Six non-return valves control the water in a plunger pump. Each closes a flat disc onto a renewable seat at the bottom of a bore. Heights from the bore's floor, in mm.
- Bore Ø20 in brass, with an Ø11 throat through the floor.
- Disc Ø14, closing at height 7.
- A plastic cage over the disc stands on the seat at height 4.3. Its foot is a ring Ø15.5 inside, slit through at two opposite places, with a snap bead down to Ø14.9 between 0.5 and 1.1 above the foot; it should come off by hand.
- No flow may pass round the outside; an O-ring 16.5 × 2 is available.
- 241 bar from above with the valve shut, some 1,600 times a minute.
- Fresh water up to 60 °C.
- 48,000 a year.

The seat is hammered by its disc in water, so it is stainless 304: turned, ground on the sealing face and passivated.

The 11 mm bore continues the throat. Disc and seat touch from 11 to 14 mm diameter. The shut disc presses with 24.1 × 154 = 3.7 kN on 59 mm², 63 MPa.

Below a 19.9 mm flange, a step 16.8 mm across and 2.7 mm high holds the O-ring against the bore with a 20% squeeze. The pressure drives the seat down with 24.1 × 222 = 5.3 kN, which its foot spreads on the brass at about 48 MPa.

The flange's top, at 4.3 mm, carries the cage. Above it the neck is 15.5 mm across, with a groove 0.3 mm deep and 1.5 mm high for the snap bead. So shallow a snap only keeps the valve together while it is handled. It comes apart by hand because the cage's foot is slit and its halves spread; a closed ring would have to stretch by 4%, from 14.9 to 15.5 mm, and is too stiff for that.

The model, in FreeCAD:

```python
"""Valve seat."""

import FreeCAD as App
import Part
from FreeCAD import Vector

GLAND = 1.6
VALVE_D = 20
THROAT_D = 11
SEAT_FLANGE = (2.7, 4.3)
SEAT_TOP = 7
SEAT_NECK_D = 15.5
SEAT_BEAD = 0.3


def seat_profile():
    """From the floor of the bore up the outside: O-ring step, flange, and the groove that the cage snaps into."""
    step, flange, neck = VALVE_D / 2 - GLAND, VALVE_D / 2 - 0.05, SEAT_NECK_D / 2
    return [
        (step - 0.3, 0),
        (step, 0.5),
        (step, SEAT_FLANGE[0]),
        (flange, SEAT_FLANGE[0]),
        (flange, SEAT_FLANGE[1]),
        (neck - SEAT_BEAD, SEAT_FLANGE[1]),
        (neck - SEAT_BEAD, SEAT_FLANGE[1] + 1.5),
        (neck, SEAT_FLANGE[1] + 1.5),
        (neck, SEAT_TOP - 0.7),
        (neck - 0.5, SEAT_TOP),
    ]


profile = [(THROAT_D / 2, 0), *seat_profile(), (THROAT_D / 2, SEAT_TOP)]

points = [Vector(r, 0, z) for r, z in profile]
face = Part.Face(Part.makePolygon(points + points[:1]))
result = face.revolve(Vector(0, 0, 0), Vector(0, 0, 1), 360)

Part.show(result)
```
